- The poppet shuts a helium outlet when its hose is off. Distances run inwards from the small end of its seat.
- **Seat:** a cone at 30° to the axis, widening from 12.6 mm to a 17 mm chamber. Outside it is a 12.6 mm throat.
- **Seal:** a rubber ring bonded to the poppet, 10 mm inside, 13.8 mm outside, from 0 to 1.5 mm. Metal must limit its squeeze.
- **Spring:** 15 mm outside, 11.4 mm inside, bearing at 3.6 mm. It gives 48 N shut and 96 N open.
- **Guide:** a 4 mm hole in a plate, from 25.6 to 29.6 mm.
- **Opening:** a flat stem pushes the nose, which must wait 1 mm outside the seat's small end. Stroke 6 mm, with a firm stop at 6.5 mm.
- **Gas:** 1.55 litres a second round the open poppet, at up to 25 bar.

Free-cutting brass turns to a fine finish and slides on its guide without plating, so the poppet is turned from brass bar. Nose, groove and cone are cut in one chucking, which keeps the sealing faces concentric.

The flange is 14.8 mm wide. In the 17 mm chamber that leaves a ring of 55 mm² for the gas. Its front edge is a 30° cone that lands on the seat and stops the rubber from being crushed.

The rubber sits round a 10 mm neck, behind an 11 mm nose that laps it by 0.5 mm a side. The nose leaves 0.8 mm a side in the throat, into which the squeezed rubber can bulge.

Behind the flange, an 11 mm pilot centres the spring. The tail is 3.9 mm, for 0.1 mm of play in its guide. It thickens to 5.5 mm at a shoulder that meets the guide plate after 6.5 mm.

CAD program (CadQuery, mm):

```python
"""Poppet. The small end of its seat lies at z = 15.6, and inwards is towards -z."""

from math import radians, tan
import cadquery as cq

BREAK = 0.3
STUD_L = 14
RETAINER_T = 4
GUIDE_D = 4
THROAT_D = 12.6
THROAT_L = 2
PLAY = 0.1
GASKET_DEPTH = 1.9
SEAT_ANGLE = 30
SEAL_T = 1.5
TRAVEL = 6.5
VALVE_SPRING = {"wire": 1.8, "outer": 15, "active_coils": 5, "free_length": 28, "fitted_length": 22}
MALE_TIP, POPPET_D, POPPET_PILOT_D, POPPET_PILOT_L, SHANK_D = 19.5, 14.8, 11, 1.5, 5.5
POPPET_SEAL_ID = 10
POPPET_NOSE_D = 11  # leaves the squeezed seal room to bulge into the throat
STEM_PROUD = 1
SEAT_SLOPE = 1 / tan(radians(SEAT_ANGLE))
RETAINER_Z = RETAINER_T - STUD_L
VALVE_Z = RETAINER_Z + VALVE_SPRING["fitted_length"]
THROAT_Z = MALE_TIP - GASKET_DEPTH
SEAT_Z = THROAT_Z - THROAT_L
POPPET_TIP = THROAT_Z - STEM_PROUD
POPPET_SEAL_Z = SEAT_Z - SEAL_T


def cone(d, z, to_d, way=-1):
    """The ends of a cone, as (diameter, z); it runs 'way' along z for each millimetre of radius."""
    return [(d, z), (to_d, z + way * abs(to_d - d) / 2)]


POPPET_TAIL = [*cone(GUIDE_D - PLAY - 2 * BREAK, -STUD_L, GUIDE_D - PLAY, 1), (GUIDE_D - PLAY, RETAINER_Z + TRAVEL),
               (SHANK_D, RETAINER_Z + TRAVEL), *cone(POPPET_PILOT_D, VALVE_Z - POPPET_PILOT_L, SHANK_D)[::-1],
               (POPPET_PILOT_D, VALVE_Z), (POPPET_D, VALVE_Z)]
POPPET_NOSE = [*cone(POPPET_NOSE_D - 2 * BREAK, POPPET_TIP, POPPET_NOSE_D), (POPPET_NOSE_D, POPPET_SEAL_Z),
               *cone(THROAT_D + 2 * SEAL_T / SEAT_SLOPE, POPPET_SEAL_Z, POPPET_D, -SEAT_SLOPE)]


def half_section(contour):
    """The closed profile between a turned contour and its axis."""
    points = [(0, contour[0][1]), *contour, (0, contour[-1][1])]
    return cq.Workplane("XZ").polyline([(d / 2, z) for d, z in points]).close()


def ring(od, bore, length, z=0):
    return cq.Workplane("XY", origin=(0, 0, z)).circle(od / 2).circle(bore / 2).extrude(length)


result = (
    half_section(POPPET_TAIL + POPPET_NOSE[::-1])
    .revolve(360, (0, 0, 0), (0, 1, 0))
    .cut(ring(POPPET_D, POPPET_SEAL_ID, SEAL_T, POPPET_SEAL_Z))
)
```
